Between a drive wheel's hub and the ball bearing beside it, something must keep the distance and pass on the clamping force.

Requirements:
- It slides over an axle of 20 mm, which measures up to 20.01 mm at the bearing.
- Bearing face to hub face: 9.2 mm.
- It may touch only the bearing's inner ring, which is 27 mm across outside.
- It turns within a fixed cover whose opening is 37 mm.
- An M8 screw in the axle's end clamps hub, spacer and inner ring with up to 15 kN.
- Indoor air, no regular oiling.
- Quantity: two, for one machine.

All of the screw's force goes through this ring, so I start from its end faces. With a bore of 20.2 mm and an outside of 26 mm, less 0.5 mm chamfers, each face keeps 138 mm². At 15 kN that is 109 N/mm², which C45 steel bears about three times over.

The 26 mm outside stays on the 27 mm inner ring, so it can't rub on the bearing's shield, and it leaves 5.5 mm all round to the cover. The bore clears the axle's thickest place by 0.19 mm and slides on by hand.

It is turned from bar to a length of 9.2 mm, with both faces square to the bore. Blackening is enough against rust indoors.

The part in CadQuery (millimetres):

```python
"""Axle spacer."""

import cadquery as cq

WHEEL_W = 50
TRACK = 480
LEAD = 0.5  # lead-in chamfer of bores and spigots
END_PLAY = 0.2  # along a pair of bearings, so that cap and housing don't load them against each other


def ring(inner, outer, z0, z1, edge=0.3):
    return (
        cq.Workplane("XY", origin=(0, 0, z0))
        .circle(outer / 2)
        .circle(inner / 2)
        .extrude(z1 - z0)
        .faces("<Z or >Z")
        .edges()
        .chamfer(edge)
    )


HOUSING_X = (142, 206)


def make_axle_spacer():
    return ring(20.2, 26, 0, TRACK / 2 - WHEEL_W / 2 - HOUSING_X[1] + END_PLAY, LEAD)


result = make_axle_spacer()
```
